We need a gear wheel for the second-slowest shaft of a hobby servo. Datum: the wheel's lower face, on its axis.

1. It is fixed on a pinion's spigot, 4.43 mm h6, z 0 to 2.2 mm, entered from below, and must leave the spigot's end slightly proud.
2. It is driven by a pinion of 12 teeth, module 0.3, 20°, shift +0.4, at 9 mm centres, z -0.75 to 2.25 mm. The reduction is 4:1.
3. A shaft 6.7 mm across stands 11 mm away, and another wheel's face lies at z -0.35 mm.
4. Stall torque is 0.22 N·m in both directions.
5. Moulded cases hold the shafts, so centres scatter by about 0.1 mm; the mesh must never bind.
6. It runs in grease. Yearly need: 60,000.

Contact stress chooses the metal here. The tooth force is 0.22 / 0.0072 = 31 N, and on a 2.1 mm face it gives about 1,070 MPa between steel flanks. A brass wheel would see about 870 MPa and starts to yield near 550.

So it is 42CrMo4 bar, bought already tempered to 30 HRC. In that state it can still be turned, reamed and hobbed, and with no heat treatment afterwards the teeth and the seat keep their size.

It has 48 teeth, shifted by -0.57, which is further than the -0.4 that would match the pinion. That gives a tip diameter of 14.66 mm, which passes the neighbouring shaft by 0.32 mm. Each tooth is thinned by 0.045 mm and the pinion's by 0.015 mm, 0.06 mm in all. Centres that come out 0.1 mm close need 2 × 0.1 × tan 20° = 0.073 mm at the flanks. At the tips they need 0.123 mm, because the pinion's rounded roots rise 0.023 mm under the corners of the wheel's teeth. With a shift of -0.4 the tips would stand only 0.075 mm off the roots and the mesh could bind: it would be 0.013 mm short at the flanks and nearly 0.05 mm at the tips. The further shift gives 0.097 mm at the flanks and 0.126 mm at the tips, so the mesh stays free, at the tips by just 0.003 mm. More shift would cost too much overlap: centres 0.1 mm wide already bring the contact ratio down from 1.33 to 1.01.

The 4.4 mm bore presses on the spigot with 0.01 to 0.03 mm of grip and has a lead-in at its lower end. A width of 2.1 mm leaves the spigot 0.1 mm proud.

The part in build123d (millimetres):

```python
"""Third wheel."""

import math
from collections import namedtuple
from build123d import *

SHIFT = 0.57  # the pinion has 0.4; the rest keeps the mesh free when the moulded centres come close
PRESSURE_ANGLE = 20
BACKLASH = 0.015
WHEEL_BACKLASH = 0.045  # each tooth of this wheel is thinned by this much, against the scatter of the moulded centres
Teeth = namedtuple("Teeth", "module count shift angle width backlash", defaults=[BACKLASH])
THIRD_WHEEL = Teeth(0.3, 48, -SHIFT, PRESSURE_ANGLE, 2.1, WHEEL_BACKLASH)
LARGE_SEAT = 4.4
EDGE_BREAK = 0.1


def tip_d(teeth):
    return teeth.module * (teeth.count + 2 + 2 * teeth.shift)


def tooth_gaps(teeth):
    """The gaps between involute teeth, 2.25 modules deep, with a tooth on +x."""
    angle = math.radians(teeth.angle)
    pitch_r = teeth.module * teeth.count / 2
    base_r = pitch_r * math.cos(angle)
    root_r = tip_d(teeth) / 2 - 2.25 * teeth.module
    outer_r = tip_d(teeth) / 2 + 0.15 * teeth.module
    thick = teeth.module * (math.pi / 2 + 2 * teeth.shift * math.tan(angle)) - teeth.backlash
    middle = math.pi / teeth.count

    def flank(r, side):
        roll = math.acos(min(base_r / r, 1))
        half = middle - thick / (2 * pitch_r) - (math.tan(angle) - angle) + (math.tan(roll) - roll)
        return r * math.cos(middle + side * half), r * math.sin(middle + side * half)

    foot_r = root_r + 0.22 * teeth.module  # below this the root is rounded
    start = max(base_r, foot_r)
    radii = [start + (outer_r - start) * (k / 4) ** 1.5 for k in range(5)]
    with BuildSketch() as gap:
        with BuildLine():
            for side in (-1, 1):
                Spline([flank(r, side) for r in radii])
                if start > foot_r:
                    Line(flank(foot_r, side), flank(start, side))
            ThreePointArc(flank(foot_r, -1), flank(root_r, 0), flank(foot_r, 1))
            ThreePointArc(flank(outer_r, -1), flank(outer_r, 0), flank(outer_r, 1))
        make_face()
    with BuildSketch() as gaps:
        with PolarLocations(0, teeth.count):
            add(gap.sketch)
    return gaps.sketch


def gear_blank(outline):
    """A turned blank: outline is its half section as (radius, z) corners."""
    with BuildPart() as blank:
        with BuildSketch(Plane.XZ):
            Polygon(*outline, align=None)
        revolve(axis=Axis.Z)
    return blank.part


def rim(teeth, z=0):
    """The corners of a blank's toothed rim from z upward, with both edges broken."""
    r, top = tip_d(teeth) / 2, z + teeth.width
    return [(r - EDGE_BREAK, z), (r, z + EDGE_BREAK), (r, top - EDGE_BREAK), (r - EDGE_BREAK, top)]


teeth = THIRD_WHEEL
bore = LARGE_SEAT

with BuildPart() as gear:
    add(gear_blank([(bore / 2, EDGE_BREAK), (bore / 2 + EDGE_BREAK, 0), *rim(teeth), (bore / 2, teeth.width)]))
    extrude(tooth_gaps(teeth), amount=teeth.width, mode=Mode.SUBTRACT)

result = gear.part
```
